A flat service hatch closes the back of a reception robot and carries its controls. Where they sit on it is your choice.

From the hatch's middle: it lies in a recess 125 × 131 mm, corner radius 8, with a 1.5 mm fillet round the floor. The floor is a ledge round a 98 × 104 opening, and everything behind the hatch must pass that. Screw bosses for 2.9 mm screws stand at (±54.5, ±57.5).

It holds:
- a stop button: 16 mm neck, 30 mm head, 20 mm square contacts behind, struck by hand;
- a rocker switch, 21 × 15, that snaps into a 19.2 × 13 cut-out in a panel 0.8 to 2.5 thick;
- a charge socket: M12 neck with flats 11 apart, 13.8 flange, 14 mm nut; it must not turn.

Warm air leaves here too: at least 600 mm² of openings. Indoors, 1,000 a year. Its face is in plain view.

Three controls, a vent and four screws share one visible plate, so I mould it in ABS and paint it: holes, pocket and chamfer come out of the tool together.

The plate is 124 × 130 × 3 mm, which leaves 0.5 all round in the recess. A 1 mm chamfer on the rear edge clears the fillet, so the hatch lies flat. The ledge backs it all round when somebody strikes the stop button; the screws only keep it there.

The button sits alone in the upper half, where a hand finds it without touching the others. Switch and socket share a row below. The switch can't snap into 3 mm, so a 26 × 18 pocket behind thins the plate to 2. The socket's hole is 12.2 with flats 11.2 apart, which stop it turning.

Twelve upright slots of 20 × 3 give about 700 mm² of vent, all of it over the opening.

The part in CadQuery (millimetres):

```python
"""Hatch. Service hatch, with the stop button, the main switch, the charger's socket and vents"""

import cadquery as cq


def grid(a, b, x=0, y=0):
    return [(x + i * a / 2, y + j * b / 2) for j in (-1, 1) for i in (-1, 1)]


WALL = 3
SHUT_OFF = 3
HATCH_WIDE = 124
HATCH_TALL = 130
HATCH_CHAMFER = 1
M3_FREE = 3.4
HATCH_SCREWS = grid(HATCH_WIDE - 15, HATCH_TALL - 15)
STOP_AT, ROCKER_AT, JACK_AT = (0, 26), (-22, -12), (24, -12)
ROCKER_CUT, ROCKER_PANEL, ROCKER_POCKET = (19.2, 13), 2, (26, 18, 2)  # a 21 x 15 rocker switch snaps into a panel of 0.8 to 2.5, so the hatch is thinned from behind
JACK_PLAY = 0.2  # round the M12 x 1 neck of the charge socket, a 5.5 x 2.5 barrel socket of these sizes:
JACK_NECK = 12  # major diameter of the neck's thread
JACK_FLATS = 11  # across the neck's two flats


def shut_pad(wide, tall, radius, long, lean=SHUT_OFF):
    """A block with rounded corners, which narrows along its length."""
    outline = cq.Sketch().rect(wide, tall).vertices().fillet(radius)
    return cq.Workplane("XY").placeSketch(outline).extrude(long, taper=lean)


def jack_hole():
    """For the charge socket; its two flats keep it from turning."""
    flats = cq.Workplane("XY").box(2 * JACK_NECK, JACK_FLATS + JACK_PLAY, WALL, centered=(True, True, False))
    return cq.Workplane("XY").circle((JACK_NECK + JACK_PLAY) / 2).extrude(WALL).intersect(flats)


hatch = (
    cq.Workplane("XY")
    .box(HATCH_WIDE, HATCH_TALL, WALL, centered=(True, True, False))
    .edges("|Z")
    .fillet(7.5)
    .faces("<Z")
    .edges()
    .chamfer(HATCH_CHAMFER)
    .faces(">Z")
    .workplane(origin=(0, 0, 0))
    .pushPoints(HATCH_SCREWS)
    .hole(M3_FREE)
    .pushPoints([STOP_AT])
    .hole(16.2)  # for a 16 mm panel button
    .pushPoints([ROCKER_AT])
    .rect(*ROCKER_CUT)
    .cutThruAll()
    .center(0, -39)
    .rarray(7, 1, 12, 1)
    .slot2D(20, 3, 90)
    .cutThruAll()
    .cut(shut_pad(*ROCKER_POCKET, WALL - ROCKER_PANEL).translate((*ROCKER_AT, 0)))
    .cut(jack_hole().translate((*JACK_AT, 0)))
)

result = hatch
```
